The front leg of a cargo drone needs a foot, one an aircraft, 120 a year. It lands on concrete, sometimes with a little sideways slide, and now and then on grass. Owners replace it themselves when it is worn.

Datum: the ground, z 0, with the leg's screw axis as centre. The leg ends at z 19 in a narrow metal tip with an M4 thread 13 mm deep, pointing down. A spacer tube, 7 mm outside and 4.3 inside, fills whatever height your part leaves below the tip. The screw is an M4 x 25 cap screw with a head 7 mm across and 4 high. A 3 g landing puts 295 N straight down the leg. Rain, sun and 0 to 40 °C.

Acetal slides on concrete without grabbing, shrugs off water and turns cleanly from bar, so a worn foot is a cheap spare.

The sole is 38 mm across. Under 295 N that is 0.27 MPa on the ground, where the bare 7 mm spacer would dig into grass. The top falls away as a low dome, from a 10 mm flat under the spacer to a 3 mm upright rim.

The foot is 10 mm high. The screw's head sits in an 8 mm counterbore 5 mm deep, so on a new foot it is 1 mm above the ground, and it comes nearer as the sole wears. The owner must change the foot before 1 mm has worn away, or the head scrapes on the concrete. Five millimetres of foot and 9 of spacer leave 11 mm of screw in the leg's thread.

The most loaded place is the ring under the spacer, between 4.5 and 7 mm in diameter: 295 N on 23 mm² is 13 MPa, well within acetal's strength. The screw's own tension comes on top, so it is tightened lightly.

The model, in CadQuery:

```python
"""Foot."""

import cadquery as cq

FOOT_D = 38
FOOT_H = 10
FOOT_BORES = (4.5, 8)
STEM_D = 7


def turned(profile):
    """A solid of revolution about z from (diameter, z) corners."""
    return (
        cq.Workplane("XZ")
        .polyline([(d / 2, z) for d, z in profile])
        .close()
        .revolve(360, (0, 0), (0, 1))
    )


FOOT_PROFILE = [(STEM_D + 3, FOOT_H), (FOOT_D - 10, 7), (FOOT_D - 2, 4.5), (FOOT_D, 3), (FOOT_D, 0)]
FOOT_SEAT = 5

result = turned(
    [
        (FOOT_BORES[0], FOOT_H),
        *FOOT_PROFILE,
        (FOOT_BORES[1], 0),
        (FOOT_BORES[1], FOOT_SEAT),
        (FOOT_BORES[0], FOOT_SEAT),
    ]
)
```
